Design the shaft between a small gearbox's last gear and the robot's wheel. It must slip on the gear at about 35 mN m, both ways, and drive the wheel without play.

Datum: axis, z = 0 on the gear's web, z outward.
- Gear: a nylon star, 6.2 across, up to z 3.0, with 12 notches 0.27 deep and 45 degree flanks. Inside it is a well 3.3 across.
- A fixed 1.2 mm pin ends at z 6.7.
- Cover: bearing hole 5.0 across at its outer end, z 4.85 to 8.8.
- A fixed boss comes within 5.3 of the axis.
- Wheel: hub face at z 9.2. Its pocket is 4.72 round with flats 3.92 apart, to z 13.15. Then comes a 3.85 hole, which opens to 4.5 at z 13.85. Outer face at z 14.8.

A hand may load the tyre with 20 N, at z 15.3. 85 rpm, grease, 40,000 a year.

Acetal suits a part that is spring, bearing and snap at once, and it runs well on the nylon star. It is moulded in one piece.

Two spokes above the star carry four arms, which sweep 75 degrees both ways, so slip is alike in either direction. The arms are 0.8 mm thick and 3.8 high. Their noses rest 0.22 mm deep in the notches, and R0.5 fillets ease the roots. I estimate 40 MPa when they lift; slip torque and wear need a test. At rest the arms reach 4.8 mm from the axis, which leaves them room to lift beside the boss.

A 3.0 mm spigot stands in the star's well, and a bore over the pin centres the inner end. The journal is 4.8 mm, with 0.25 mm of end play under the cover.

Two flats, 4.0 apart, press into the wheel's 3.92. A 4.1 mm head snaps through the 3.85 hole and keeps the wheel on. Under 20 N the flats see 20 x 6.1 / 9.6 = 13 MPa.

The model, in FreeCAD:

```python
"""Output shaft. Two spokes carry four spring arms, whose noses lie in the star. Above them: the journal, and two flats and a head for the wheel."""

import math
import FreeCAD as App
import Part
from FreeCAD import Vector

DRAFT = 0.6  # degrees, on deep faces along a mould's pull
LEAD_IN = 0.3
GEAR_Z = 1.8
LAYER = 2.1
GEAR_PIN_L = 18
GEAR_PIN_Z = 0.9
GEAR_BORE = 1.26
GEAR_PIN_END = GEAR_PIN_Z + GEAR_PIN_L
CLUTCH_Z = GEAR_Z + 4 * LAYER
CLUTCH_WEB = 2
STAR_D = 6.2
STAR_H = 3
ARM_R, ARM_T, ARM_Z, ARM_SWEEP = 4.4, 0.8, 0.8, 75  # the clutch's arms run both ways from each spoke, so it slips alike both ways
NOSE_RIDE = 0.22  # the arms rest unstrained; at about 35 mN m their noses ride out of the notches
NOSE_AT = (STAR_D + ARM_T) / 2 - NOSE_RIDE
SPIGOT_D, SPOKE_W, SPOKE_Z, SPOKE_TOP = 3, 1.8, STAR_H + 0.2, 4.6
SPOKE_HUB_D, SPOKE_FILLET, STAR_ROOM_D, STAR_ROOM_R = 5.4, 0.5, 7, 0.3
SHAFT_Z = CLUTCH_Z + CLUTCH_WEB
JOURNAL_D = 4.8
FLATS_W = 4
WHEEL_FACE = 27
HUB_Z = 21.4
FLATS_END = 25.2
SHAFT_HEAD_D, SHAFT_HEAD_Z, SHAFT_NECK_D = 4.1, 26.2, 3.85  # the hub is pressed over the head
ORIGIN, AXIS_Z = Vector(0, 0, 0), Vector(0, 0, 1)


def slope(degrees):
    return math.tan(math.radians(degrees))


def polar(r, degrees):
    return Vector(r * math.cos(math.radians(degrees)), r * math.sin(math.radians(degrees)), 0)


def arc(a, b, c):
    return Part.Arc(a, b, c).toShape()


def bosses(points, d, root, tip):
    """Upright bosses, d across at the tip, with draft toward the root."""
    radii = (d / 2 + abs(tip - root) * slope(DRAFT), d / 2)
    if root > tip:
        radii = radii[::-1]
    return [Part.makeCone(*radii, abs(tip - root), Vector(x, y, min(root, tip))) for x, y in points]


def arm_pair():
    """The two arms of the spoke on +x, as one arc with round ends."""
    inner, outer, r = ARM_R - ARM_T / 2, ARM_R + ARM_T / 2, ARM_T / 2
    first_tip = polar(ARM_R, -ARM_SWEEP) + polar(r, -ARM_SWEEP - 90)
    last_tip = polar(ARM_R, ARM_SWEEP) + polar(r, ARM_SWEEP + 90)
    wire = Part.Wire([
        arc(polar(outer, -ARM_SWEEP), polar(outer, 0), polar(outer, ARM_SWEEP)),
        arc(polar(outer, ARM_SWEEP), last_tip, polar(inner, ARM_SWEEP)),
        arc(polar(inner, ARM_SWEEP), polar(inner, 0), polar(inner, -ARM_SWEEP)),
        arc(polar(inner, -ARM_SWEEP), first_tip, polar(outer, -ARM_SWEEP)),
    ])
    return Part.Face(wire).extrude(Vector(0, 0, SPOKE_TOP - ARM_Z)).translated(Vector(0, 0, ARM_Z))


def arm_nose():
    """A nose along +x, from the star to the middle of the arm."""
    r = ARM_T / 2
    a, b = Vector(NOSE_AT, -r, ARM_Z), Vector(ARM_R, -r, ARM_Z)
    c, d = Vector(ARM_R, r, ARM_Z), Vector(NOSE_AT, r, ARM_Z)
    wire = Part.Wire([
        Part.LineSegment(a, b).toShape(),
        arc(b, Vector(ARM_R + r, 0, ARM_Z), c),
        Part.LineSegment(c, d).toShape(),
        arc(d, Vector(NOSE_AT - r, 0, ARM_Z), a),
    ])
    return Part.Face(wire).extrude(Vector(0, 0, SPOKE_Z - ARM_Z))


seat, flats_end, head, end = (z - SHAFT_Z for z in (HUB_Z, FLATS_END, SHAFT_HEAD_Z, WHEEL_FACE - 0.1))
roots = (0, 180)

# hub, spokes and arms
hub = Part.makeCylinder(SPOKE_HUB_D / 2, SPOKE_TOP - ARM_Z, Vector(0, 0, ARM_Z))
spokes = Part.makeBox(2 * ARM_R, SPOKE_W, SPOKE_TOP - ARM_Z, Vector(-ARM_R, -SPOKE_W / 2, ARM_Z))
arms = [arm_pair().rotated(ORIGIN, AXIS_Z, root) for root in roots]
shaft = hub.fuse([spokes] + arms).removeSplitter()
corners = [e for e in shaft.Edges
           if e.BoundBox.ZLength > 1 and math.isclose(abs(e.CenterOfMass.y), SPOKE_W / 2, abs_tol=0.01)]
shaft = shaft.makeFillet(SPOKE_FILLET, corners)

# room for the star
star_room = Part.makeCylinder(STAR_ROOM_D / 2, SPOKE_Z)
star_room = star_room.makeFillet(STAR_ROOM_R, [e for e in star_room.Edges if e.CenterOfMass.z > SPOKE_Z - 0.01])
shaft = shaft.cut(star_room).removeSplitter()

# noses
noses = [arm_nose().rotated(ORIGIN, AXIS_Z, root + side * ARM_SWEEP) for side in (-1, 1) for root in roots]
shaft = shaft.fuse(noses).removeSplitter()

# spigot and journal
shaft = shaft.fuse(bosses([(0, 0)], SPIGOT_D, SPOKE_Z, 0)).removeSplitter()
shaft = shaft.fuse(bosses([(0, 0)], JOURNAL_D, SPOKE_TOP, seat)).removeSplitter()

# flats
flats = Part.makeCylinder(JOURNAL_D / 2, flats_end - seat, Vector(0, 0, seat)).common(
    Part.makeBox(FLATS_W, JOURNAL_D + 1, flats_end - seat, Vector(-FLATS_W / 2, -(JOURNAL_D + 1) / 2, seat)))
shaft = shaft.fuse(flats).removeSplitter()

# neck and head
profile = [(0, flats_end), (SHAFT_NECK_D / 2, flats_end), (SHAFT_NECK_D / 2, head), (SHAFT_HEAD_D / 2, head + 0.1),
           (SHAFT_HEAD_D / 2, end - LEAD_IN), (SHAFT_HEAD_D / 2 - 0.2, end), (0, end), (0, flats_end)]
neck = Part.Face(Part.makePolygon([Vector(x, 0, z) for x, z in profile])).revolve(ORIGIN, AXIS_Z, 360)
shaft = shaft.fuse(neck).removeSplitter()

# bore for the gear pin
shaft = shaft.cut(bosses([(0, 0)], GEAR_BORE + 0.02, 0, GEAR_PIN_END + 0.5 - SHAFT_Z)).removeSplitter()

result = shaft
Part.show(result)
```
